Design the foot on one top corner of a pool cleaner. The machine is turned over onto four such feet when its filter is emptied.

- Datum: centre of the machine's flat top, z = 0 on that face.
- Holes for holding it: 6 mm, through a 3 mm wall, at (134, 40) and (124, 78).
- It must hide a screw well with an 11 mm mouth at (118, 37).
- It must stand higher than the outlet grille in the middle, whose top is at z 4 and whose two screw heads reach z 4.6.
- Room: x 95 to 155, y 15 to 105.
- Load: 290 N, the machine full of water, on four feet: about 73 N each.
- Wet tile, sun, chlorine. No tools to fit it.
- 12,000 a year, and as many mirror images.

A foot that grips wet tile and snaps into plain holes has to be soft, so it is a TPE moulding. It is 7 mm high, which keeps the grille 3 mm and its screw heads 2.4 mm off the ground when the machine lies on its back.

Two studs of 6 mm grow from the underside. Each has a barb 7.4 mm across just behind the 3 mm wall; the soft barb squeezes through the hole and also strips from the mould without a slide.

The outline covers the screw well completely, so no separate plug is needed. The flanks slope by 25°, so that nothing catches the edge. Three round-bottomed grooves, 1.7 mm deep, cross the top as a tread. The underside is cored 3 mm deep, with 9 mm islands left round the studs, to keep the section even and save material.

The part in build123d (millimetres):

```python
"""Corner pad."""

import math
from functools import cache
from build123d import *

WALL = 3
DRAFT = 1
PAD_H, PAD_STUDS, PAD_TREADS, STUD_D = 7, [(134, 40), (124, 78)], (47, 63, 79), 6
PAD_OUTLINE = [(153, 19, 5), (153, 100, 36), (105, 102, 5), (105, 34, 6), (128, 22, 20)]


def lean(height, degrees=DRAFT):
    return abs(height) * math.tan(math.radians(degrees))


def peg(d, z0, z1, draft=DRAFT):
    """A boss or core pin, d across at its free end z0, which thickens toward z1."""
    ends = sorted([(z0, d / 2), (z1, d / 2 + lean(z1 - z0, draft))])
    base = Plane.XY.offset(ends[0][0])
    return Solid.make_cone(ends[0][1], ends[1][1], abs(z1 - z0), base) if draft else Solid.make_cylinder(d / 2, abs(z1 - z0), base)


def outline(points):
    """A face through corners (u, v) or (u, v, radius)."""
    face = Face(Wire.make_polygon([p[:2] for p in points]))
    for u, v, *radius in points:
        if radius and radius[0]:
            face = face.fillet_2d(radius[0], [face.vertices().sort_by_distance((u, v, 0))[0]])
    return face if face.normal_at().Z > 0 else -face


def turned(points):
    """A solid of revolution about z through (radius, z)."""
    return Solid.revolve(Plane.XZ * outline(points), 360, Axis.Z)


def slab(face, z0, z1, draft=0):
    """A face raised from z0 to z1, narrowing on its way."""
    face = Pos(0, 0, z0) * face
    if not draft:
        return Solid.extrude(face, (0, 0, z1 - z0))
    return Solid.extrude_taper(face if z1 > z0 else -face, (0, 0, z1 - z0), draft)


def barbed_stud(grip, d=STUD_D):
    """A soft stud below z = 0 that is pushed through a wall `grip` thick."""
    return turned([(0, 1), (d / 2, 1), (d / 2, -grip), (d / 2 + 0.7, -grip), (d / 2 + 0.7, -grip - 0.6), (d / 2 - 1, -grip - 4), (0, -grip - 4)])


@cache
def make_corner_pad():
    with BuildPart() as pad:
        add(slab(outline(PAD_OUTLINE), 0, PAD_H, 25))
        # Three tread grooves, each of which ends in a scallop of the inner flank
        with BuildSketch(Plane.YZ.offset(95)):
            with Locations(*[(y, PAD_H + 1.5) for y in PAD_TREADS]):
                Circle(3.2)
        extrude(amount=70, mode=Mode.SUBTRACT)
        add([Pos(PAD_OUTLINE[2][0] - 1, y) * peg(7, 0, PAD_H, 25) for y in PAD_TREADS], mode=Mode.SUBTRACT)
        # Coring and studs
        add(slab(outline([(146, 27, 2), (146, 64, 20), (124, 92, 8), (113, 93, 2), (113, 39, 2)]), 0, 3, 5).cut(*[Pos(x, y) * peg(9, 0, 5, 3) for x, y in PAD_STUDS]), mode=Mode.SUBTRACT)
        add([Pos(x, y) * barbed_stud(WALL) for x, y in PAD_STUDS])
    return pad.part


result = make_corner_pad()
```
